We need the outer side plate of a driven track wheel, 4,000 a year. It keeps the rubber track on its drum and carries the motor's torque, up to 50 N m, from a steel hub to that drum. Measure from the wheel axis and the drum's end face.

The drum is 108 mm across. Its end has seven M4 threads on a 49.5 mm radius, the first at 12.86° and the rest evenly spaced. Two 4 mm dowels stand 4 mm out of it on the same radius, at 38.57° and 192.86°. The track's belt lies between radii 54 and 60 mm, and the ground is at 70 mm.

The hub has a 30 mm stub pointing outward and a 46 mm collar, 4 mm thick, on the drum side. A fixed bush flange, 42 mm across, begins 4.5 mm outboard of the drum face. The bush sits in a fixed bar, 64 mm high, which crosses the circle of the screws 6.5 mm outboard of the drum face. The stub runs in that bush and holds the wheel against the track, whose two runs pull with up to 1.8 kN each when a stone is caught in it; up to about half of that 3.6 kN passes through the plate. Expect grit, water and road salt.

With only 4.5 mm before the fixed bush, this has to be a flat plate with nothing proud of it. I choose 4 mm mild steel, laser-cut and zinc-plated, which leaves 0.5 mm. The screw holes are countersunk so that the heads sit flush: the bar is 2.5 mm from the plate, and M4 button heads, 2.2 mm high, would pass it with only 0.3 mm to spare.

At 126 mm across, the plate stands 3 mm above the belt and stays 7 mm off the ground. The 30.3 mm centre hole passes the stub, and the plate is welded to the hub round its collar, on the drum side where there is room.

The dowels carry the torque: 50 / 0.0495 = 1,010 N, or about 505 N each, which presses on a 4 × 4 mm area with 32 MPa. The track's pull adds up to 1.8 kN, and since the holes have play, one dowel may take all of it when it points along the line between the two. So at most 505 + 1,800 = 2,305 N press with 144 MPa, still below mild steel's yield of 235 MPa. Their holes are 4.04 mm, a close slip fit, and are drilled after welding from a jig centred on the stub, so weld distortion doesn't throw the hub off centre. The dowels aren't opposite each other, so the flange goes on one way only.

The part in CadQuery (millimetres):

```python
"""Outer flange."""

import math
import cadquery as cq

CLEAR = {3: 3.4, 4: 4.5, 5: 5.5, 8: 9, 10: 10.5}
SUNK_HEAD = 2.24  # head of an ISO 10642 screw, in diameters
FLUTES = 14
DRUM_SCREWS, DRUM_SCREW_R = 7, 49.5
DOWEL_D = 4
FLANGE_D = 126
OUTER_FLANGE_T = 4
STUB_D = 30


def polar(r, angle):
    return r * math.cos(math.radians(angle)), r * math.sin(math.radians(angle))


DRUM_HOLES = [polar(DRUM_SCREW_R, 180 / FLUTES + 360 / DRUM_SCREWS * k) for k in range(DRUM_SCREWS)]
DOWEL_HOLES = [polar(DRUM_SCREW_R, 360 / FLUTES * (k + 0.5)) for k in (1, 7)]  # they centre the outer flange, and let it go on one way only
DOWEL_SLIP = DOWEL_D + 0.04


flange = (
    cq.Workplane("XY")
    .circle(FLANGE_D / 2)
    .circle((STUB_D + 0.3) / 2)
    .extrude(OUTER_FLANGE_T)
    .faces(">Z")
    .workplane(origin=(0, 0, OUTER_FLANGE_T))
    .pushPoints(DRUM_HOLES)
    .cskHole(CLEAR[4], SUNK_HEAD * 4, 90)
    .pushPoints(DOWEL_HOLES)
    .hole(DOWEL_SLIP)
)

result = flange
```
